- A camera mast stands on a steel bracket, bolted low down to a robot's turret by two bolts. This part gives the bracket a third, higher support.
- It spans from a machined boss on the turret, 40 in diameter, to the bracket's 8 mm back plate. The two faces are parallel and 133 apart.
- An M12 screw passes through the plate's 13.5 hole and along the part, and is tightened into the boss to about 40 kN.
- The support is 422 above the two bolts. It must stay stiff as the turret starts and stops, so that the cameras do not shake.
- Indoor dock; one per machine, 150 a year.

With a screw already running from plate to boss, the part only has to keep the faces apart. A tube round the screw does that, and the preload keeps the joint closed when the mast pulls as well as when it pushes.

I saw it a little long from S235 tube, 30 outside with an 8 mm wall, and face both ends in the lathe, square to the axis, to 133 ± 0.1 mm. A sawn end would bear on one edge, which yields and lets the preload drop, and a wrong length would bend the bracket. The bore of 14 clears the M12 screw and still roughly centres the tube on it. The outside leaves a 5 mm rim on the boss, so small misplacement does no harm.

The section is 553 mm², so 40 kN of preload makes about 72 MPa, a third of the yield strength. A thin-walled tube would be lighter, but stress and squash at the ends would rise, and weight hardly matters this close to the turret's axis.

The part in build123d (millimetres):

```python
"""Bracket stay. Steadies the bracket against the shoulder."""

import math
from functools import cache
from build123d import *

MOTOR_FACE = 217                             # LINK_FACE - MOTOR_FACE is the level of the boss's face, MAST_BOSS_Y that of the plate's
LINK_FACE = 145
MAST_BOSS_Y = -205
WAY = {"X": Vector(1, 0, 0), "Y": Vector(0, 1, 0), "Z": Vector(0, 0, 1)}


def point(axis, level, at=(0, 0)):
    """The point at that level of an axis; at gives the other two coordinates in the order x, y, z."""
    return Vector(*at[:"XYZ".index(axis)], level, *at["XYZ".index(axis):])


CLEAR = {3: 3.4, 4: 4.5, 5: 5.5, 6: 6.6, 8: 9, 10: 11, 12: 13.5, 14: 15.5, 16: 17.5, 20: 22}


def outline(points):
    """A face from corners (u, v), or (u, v, radius) where the corner is rounded."""
    path = []
    for before, corner, after in zip(points[-1:] + points[:-1], points, points[1:] + points[:1]):
        p = Vector(corner[:2])
        a, b = (Vector(before[:2]) - p).normalized(), (Vector(after[:2]) - p).normalized()
        if len(corner) > 2 and corner[2]:
            half = math.radians(a.get_angle(b)) / 2
            run = corner[2] / math.tan(half)
            path.append((p + a * run, p + (a + b).normalized() * corner[2] * (1 / math.sin(half) - 1), p + b * run))
        else:
            path.append((p,))
    edges = []
    for here, following in zip(path, path[1:] + path[:1]):
        if len(here) == 3:
            edges.append(Edge.make_three_point_arc(*here))
        if (here[-1] - following[0]).length > 1e-6:
            edges.append(Edge.make_line(here[-1], following[0]))
    return Face(Wire(edges))


def turned(axis, profile, at=(0, 0), mode=Mode.ADD):
    """Revolves a profile of (radius, level) or (radius, level, corner radius) about an axis through at."""
    origin, out = point(axis, 0, at), WAY["Z" if axis == "X" else "X"]
    revolve(Plane(origin, out, out.cross(WAY[axis])) * outline(profile), Axis(origin, WAY[axis]), mode=mode)


def sleeve(bore, outside, a, b):
    return [(bore / 2, a), (outside / 2, a), (outside / 2, b), (bore / 2, b)]


STAY_L = LINK_FACE - MOTOR_FACE - MAST_BOSS_Y


@cache
def make_ring(bore, outside, a, b):
    with BuildPart() as p:
        turned("Z", sleeve(bore, outside, a, b))
    return p.part


result = make_ring(CLEAR[12] + 0.5, 30, 0, STAY_L)
```
